The track of a recliner actuator guides a plastic carriage and houses its wiring. Sizes are from the lead screw's axis, y across and z up.

The carriage wraps the track from above. Its tunnel is at its tightest 35.5 mm wide, from z = 2.3 to 20.2. Its nut, 18.4 mm across on the axis, travels inside and hangs on webs that pass below z = 2.3. A fin on the nut reaches z = 15.7, between y = −7.3 and −3.

Inside, on the +y side, a circuit board 9 mm wide and 1.6 mm thick must stand upright along the whole length, between y = 11.4 and 13, centred at z = 13.4. Solder pins stand 1 mm out behind it. Limit switches and a socket, up to 6.6 mm wide and 10 mm tall, stand on its inner face, midway between its edges; the switches' levers reach on to y = −5.6.

End fittings seat the track 463 mm apart, each held by 3.5 mm thread-forming screws driven along it. The carriage twists it with 3 N m. Keep it light; 100,000 a year.

Everything asked for runs the full length, so one extruded section can do it all. Aluminium 6063-T6 takes thin walls and fine detail; a 10 µm anodised skin gives the acetal a hard face to slide on.

The section is an inverted channel, 35 mm wide, from z = 2.5 to 20, about 0.25 mm clear of the tunnel's tightest place. Sides are 1.8 mm thick and the roof 2 mm.

Three corners hold screw ports of 2.7 mm, in which a 3.5 mm screw forms its thread. A 1.4 mm slit opens each port inward, so the die needs no closed core. The fourth corner belongs to the board: a channel with 0.2 mm of play, lips that overlap its edges but stand 7 mm apart, to pass the switches and the 6.6 mm socket, and 2.7 mm behind it for the pins.

The ports leave 20.4 mm between them, so the 18.4 mm nut passes with 1 mm each side. Three shallow flutes run along the back.

The model, in FreeCAD:

```python
"""Rail."""

import math

import FreeCAD as App
import Part
from FreeCAD import Vector

RAIL_X0, RAIL_X1 = -451.5, 11.5
RAIL_L = RAIL_X1 - RAIL_X0
RAIL_HALF, RAIL_TOP, RAIL_BOTTOM, RAIL_R = 17.5, 20, 2.5, 4
RAIL_WALL, RAIL_ROOF = 1.8, 2
FLUTE_W, FLUTE_DEEP, FLUTE_PITCH = 2, 0.6, 4.5  # three flutes along the rail's back
PORT_Y, PORT_LOW, PORT_HIGH = 13.5, 5.5, 16
PORTS = [(-PORT_Y, PORT_LOW), (PORT_Y, PORT_LOW), (-PORT_Y, PORT_HIGH)]
PORT_D, PORT_SLIT, PORT_RING = 2.7, 1.4, 3.3  # screw ports for ST3.5
BOARD_W = 9
BOARD_T = 1.6
BOARD_Y = 13
BOARD_Z = 13.4
BOARD_PLAY, BOARD_LIP = 0.2, 1


def patch(u0, u1, v0, v1, radius=0):
    """A rectangle given by its sides."""
    return outline((u0, v0, radius), (u1, v0, radius), (u1, v1, radius), (u0, v1, radius))


def outline(*corners):
    """A polygon; a third number rounds its corner."""
    points = [Vector(0, c[0], c[1]) for c in corners]
    arcs = []  # start, middle and end of each corner; a sharp one has a single point
    for i, (corner, p) in enumerate(zip(corners, points)):
        radius = corner[2] if len(corner) == 3 else 0
        if not radius:
            arcs.append([p])
            continue
        back = (points[i - 1] - p).normalize()
        ahead = (points[(i + 1) % len(points)] - p).normalize()
        half = back.getAngle(ahead) / 2
        setback = radius / math.tan(half)
        middle = (back + ahead).normalize() * (radius / math.sin(half) - radius)
        arcs.append([p + back * setback, p + middle, p + ahead * setback])
    edges = []
    for i, arc in enumerate(arcs):
        edges.append(Part.LineSegment(arcs[i - 1][-1], arc[0]).toShape())
        if len(arc) == 3:
            edges.append(Part.Arc(*arc).toShape())
    return Part.Face(Part.Wire(edges))


def both_sides(*corners):
    """An outline that is symmetric about the upright axis, from the corners of its right half."""
    return outline(*corners, *[(-c[0], *c[1:]) for c in reversed(corners) if c[0]])


def rail_outline(gap=0):
    return both_sides((RAIL_HALF + gap, RAIL_BOTTOM - gap, 0.6), (RAIL_HALF + gap, RAIL_TOP + gap, RAIL_R + gap))


def screw_port(y, z):
    """A screw port with its slit towards the middle of the rail."""
    side = -1 if y > 0 else 1
    radius, half = PORT_D / 2, PORT_SLIT / 2
    mouth = y + side * math.sqrt(radius**2 - half**2)
    inward = y + side * (PORT_RING + 1)
    start, end = Vector(0, mouth, z + half), Vector(0, mouth, z - half)
    arc = Part.Arc(start, Vector(0, y - side * radius, z), end).toShape()
    slit = Part.makePolygon([end, Vector(0, inward, z - half), Vector(0, inward, z + half), start])
    return Part.Face(Part.Wire([arc] + slit.Edges))


def rail_section():
    side, roof, ring = RAIL_HALF - RAIL_WALL, RAIL_TOP - RAIL_ROOF, PORT_Y - PORT_RING
    low, high = BOARD_Z - BOARD_W / 2, BOARD_Z + BOARD_W / 2
    section = rail_outline()
    room = outline(
        (-ring, 0), (ring, 0), (ring, low + BOARD_LIP, 0.4), (side, low + BOARD_LIP, 0.6), (side, high - BOARD_LIP, 1.5), (ring, high - BOARD_LIP, 0.4),
        (ring, roof, 0.4), (-ring, roof, 1), (-ring, PORT_HIGH - PORT_RING, 2.2), (-side, PORT_HIGH - PORT_RING, 1.5),
        (-side, PORT_LOW + PORT_RING, 1.5), (-ring, PORT_LOW + PORT_RING, 2))
    section = section.cut(room)
    # channel for the switch board
    section = section.cut(patch(BOARD_Y - BOARD_T - BOARD_PLAY, BOARD_Y + BOARD_PLAY, low - BOARD_PLAY, high + BOARD_PLAY, 0.2))
    for y, z in PORTS:
        section = section.cut(screw_port(y, z))
    for y in (-FLUTE_PITCH, 0, FLUTE_PITCH):
        section = section.cut(patch(y - FLUTE_W / 2, y + FLUTE_W / 2, RAIL_TOP - FLUTE_DEEP, RAIL_TOP + FLUTE_DEEP, 0.4))
    return section


rail = rail_section().extrude(Vector(RAIL_L, 0, 0)).removeSplitter()

result = rail
Part.show(result)
```
